- Pivot that lets a toy's fin or tail be posed by finger and stay put.
- Datum: the face of the fixed piece. Below it is a cross socket 7.8 to 7.9 mm deep and open at its far end: 4.88 mm over the tips, arms 1.92 mm wide, ribs 4.68 mm apart. The pin must be gripped there and must not turn.
- The moving piece lies from 0.2 to 8.0 mm above the datum. Its bore is 4.9 mm, with a recess 6.2 mm across and 0.8 mm deep at each face.
- It must push on and stay on, turn freely all round under a finger, and pull off by hand.
- The moving piece's weight gives under 1 N mm; hold at least twice that.
- 300,000 a year, indoors, no lubricant.

The two ends have different jobs. Below the datum it is a cross axle, 4.76 mm over the tips, which the socket keys and grips. Above, it is a tube with a 3.1 mm bore and a slot, 1 mm wide and 3.5 mm long, in its tip.

Two lips at the tip measure 5.17 mm across. Passing the 4.9 mm bore closes the slot by 0.27 mm; then they spring out into the far recess. A collar, 5.86 mm across and 0.8 mm thick, sits in the near one and stops the pin.

Friction comes from four ridges on the free edges of the slot, where the tube gives most. They stand 0.10 mm tight in the bore. I expect about 26 N mm, still to be tested.

Acetal takes the repeated flexing. The mould splits lengthwise so that its halves form slot and lips, and an end core forms the bore.

CAD program (CadQuery, mm):

```python
"""Axle pin. Half cross axle, half friction pin: a tube with a slotted tip, two lips, and four ridges on the free edges of the slot."""

from math import radians, tan
import cadquery as cq

MODULE, PLAY = 8, 0.2
HOLE_D = 4.9
RECESS_H = 0.8
AXLE_D = 4.76
ARM = 1.8
PIN_D, PIN_BORE, PIN_LIP_D, PIN_LIP_H, PIN_RAMP = 4.76, 3.1, 5.17, 0.8, 30    # friction pin
COLLAR_D, RIDGE_W, RIDGE_L, RIDGE_Z, PIN_SLOT_W, PIN_SLOT_L = 5.86, 2.3, 1.4, 6, 1, 3.5
LEAD_IN = 0.4
ROOT_R = 0.4
PIN_GRIP = 0.1


def cross(length):
    """Cross axle arms, down from the XY plane, with rounded roots."""
    return (
        cq.Workplane("XY").rect(MODULE, ARM).extrude(-length)
        .union(cq.Workplane("XY").rect(ARM, MODULE).extrude(-length))
        .edges(cq.selectors.BoxSelector((-ARM, -ARM, -length), (ARM, ARM, 0)))
        .fillet(ROOT_R)
    )


def axle_rod(length):
    """Cross axle down from the XY plane, with a lead-in at its free end."""
    return (
        cq.Workplane("XY").circle(AXLE_D / 2).extrude(-length)
        .faces("<Z").chamfer(LEAD_IN)
        .intersect(cross(MODULE))
    )


crest = (PIN_D / 2 + PIN_LIP_H / 2 * tan(radians(PIN_RAMP)), MODULE - PIN_LIP_H / 2)
pin = (
    cq.Workplane("XZ")
    .polyline([
        (PIN_BORE / 2, 0), (PIN_D / 2, 0), (PIN_D / 2, MODULE - PIN_LIP_H),
        crest, (PIN_D / 2, MODULE), (PIN_BORE / 2, MODULE),
    ])
    .close()
    .revolve(360, (0, 0, 0), (0, 1, 0))
)

# as the slot closes, the lips make the circle of the hole
pin = pin.intersect(cq.Workplane("XY").slot2D(PIN_LIP_D, HOLE_D).extrude(MODULE))

ridges = (
    cq.Workplane("XY", origin=(0, 0, RIDGE_Z))
    .circle((HOLE_D + PIN_GRIP) / 2).circle(PIN_BORE / 2)
    .extrude(RIDGE_L / 2, both=True)
    .intersect(cq.Workplane("XY", origin=(0, 0, RIDGE_Z)).box(RIDGE_W, MODULE, RIDGE_L))
)
slot = (
    cq.Workplane("XZ").center(0, MODULE)
    .slot2D(2 * PIN_SLOT_L, PIN_SLOT_W, 90)
    .extrude(HOLE_D, both=True)
)
collar = cq.Workplane("XY").circle(COLLAR_D / 2).extrude(RECESS_H)

result = pin.union(ridges).cut(slot).union(collar).union(axle_rod(MODULE - PLAY / 2))
```
